This is the fixed shell at the foot of a robot arm; ten a year. Heights are from the top of the base plate, which has eight holes for M4 on a 130 mm circle, the first at 22.5°, and a 114 mm window.

A slewing ring, 120 mm outside and 9 mm high, must sit with its underside at 57.9 mm; it has six M4 holes on a 108 mm circle. A disc of 119.4 mm that carries the drive hangs with its top face at 43.9 mm, on six M4 holes on the same circle, and comes in from below. Between the two, three cables roll round the axis and need a smooth standing wall of 95 mm diameter. The turning lid, 122 mm wide, has its underside at 67.9 mm. Stay within 155 mm diameter.

The arm tilts the ring with 14.6 N m, and the drive reacts with up to 10.6 N m. Indoors under plastic, damp.

Ring above, drive below and a cable wall between them make one inner ledge, 14 mm thick with a 95 mm bore. Turning the shell from solid would start from about 3 kg of aluminium bar, so at ten a year I print it in PA12 powder.

Nylon threads would wear, so every screw gets a heat-set M4 insert in a hole 7.5 mm deep. Two such holes end to end need 15 mm and the ledge has 14, so the lower six are turned 30° from the upper six.

Outside it is a cone cut by eight flats, 130 mm apart. The corners left at the foot hold the eight lower inserts, with about 2.5 mm of wall round each hole. The ring's seat is 120.8 mm wide, which gives a printed bore 0.8 mm of play. The top stops 0.7 mm under the lid.

Tilt pulls the worst ring screw with 4 × 14.6 / (6 × 0.108) = 90 N, and the worst foot screw with 56 N.

CAD program (FreeCAD, mm):

```python
"""Housing. A cone cut by eight flats. The ledge inside has the slewing ring on top and the cradle underneath; its bore is the standing wall of the leads' chamber."""

import math
import FreeCAD as App
import Part
from FreeCAD import Vector

Z = Vector(0, 0, 1)
BORE_CHAMFER = 0.4
INSERT_SEAT = {2.5: (3.5, 7), 4: (5, 7.5)}  # diameter and depth for a heat-set insert
PLATE_SHEET = 6.35
LID_TOP = 79
LID_SHEET = 4.76
LID_GAP = 0.7
HOUSING_TOP_D = 124
HOUSING_SLOPE = 11
HOUSING_FLATS = 130
HOUSING_BORE = 120
LEDGE_BORE = 95
LEDGE_HIGH = 14
FOOT_CIRCLE = 130
RING_D = 120
RING_HIGH = 9
RING_STEP = 1
RING_OUTER_CIRCLE = 108
RING_SCREWS = 6
RING_PLAY = 0.8
RING_Z = LID_TOP - LID_SHEET - RING_STEP - RING_HIGH


def ring_of(circle, count, start=0, z=0):
    return [Vector(circle / 2 * math.cos(math.radians(start + 360 * k / count)), circle / 2 * math.sin(math.radians(start + 360 * k / count)), z) for k in range(count)]


def holes(piece, spots, along, d, depth):
    """Round holes from these points into the piece that is being built."""
    return piece.cut([Part.makeCylinder(d / 2, depth, spot, along) for spot in spots])


def outline(points):
    """A closed face in the XZ plane through points (x, z) or (x, z, corner radius)."""
    corners = [Vector(p[0], 0, p[1]) for p in points]
    bends = []
    for i, p in enumerate(points):
        corner = corners[i]
        if len(p) > 2 and p[2]:
            back = (corners[i - 1] - corner).normalize()
            ahead = (corners[(i + 1) % len(corners)] - corner).normalize()
            half = back.getAngle(ahead) / 2
            reach = p[2] / math.tan(half)
            middle = corner + (back + ahead).normalize() * (p[2] / math.sin(half) - p[2])
            bends.append([corner + back * reach, middle, corner + ahead * reach])
        else:
            bends.append([corner])
    edges = []
    for i, bend in enumerate(bends):
        edges.append(Part.LineSegment(bends[i - 1][-1], bend[0]).toShape())
        if len(bend) > 1:
            edges.append(Part.Arc(*bend).toShape())
    return Part.Face(Part.Wire(edges))


def turned(points):
    """The body of revolution about z through points (radius, z)."""
    return outline(points).revolve(Vector(0, 0, 0), Z, 360)


HOUSING_SCREWS = ring_of(FOOT_CIRCLE, 8, 22.5)

top, ledge = LID_TOP - LID_SHEET - LID_GAP - PLATE_SHEET, RING_Z - PLATE_SHEET
foot = HOUSING_TOP_D / 2 + top * math.tan(math.radians(HOUSING_SLOPE))
under, seat = ledge - LEDGE_HIGH, (RING_D + RING_PLAY) / 2
RING_OUTER_SCREWS = ring_of(RING_OUTER_CIRCLE, RING_SCREWS, 30, ledge)
LEDGE_SCREWS = ring_of(RING_OUTER_CIRCLE, RING_SCREWS, 0, under)

part = turned([(HOUSING_BORE / 2, BORE_CHAMFER), (HOUSING_BORE / 2 + BORE_CHAMFER, 0), (foot, 0), (HOUSING_TOP_D / 2, top, 0.5), (seat + BORE_CHAMFER, top), (seat, top - BORE_CHAMFER), (seat, ledge),
               (LEDGE_BORE / 2, ledge, 1), (LEDGE_BORE / 2, under), (HOUSING_BORE / 2, under)])
octagon = ring_of(HOUSING_FLATS / math.cos(math.radians(22.5)), 8, 22.5)
flats = Part.Face(Part.makePolygon(octagon + octagon[:1])).extrude(Z * top)
part = part.common(flats)
part = holes(part, HOUSING_SCREWS, Z, *INSERT_SEAT[4])
part = holes(part, RING_OUTER_SCREWS, -Z, *INSERT_SEAT[4])
part = holes(part, LEDGE_SCREWS, Z, *INSERT_SEAT[4])

result = part.removeSplitter()
Part.show(result)
```
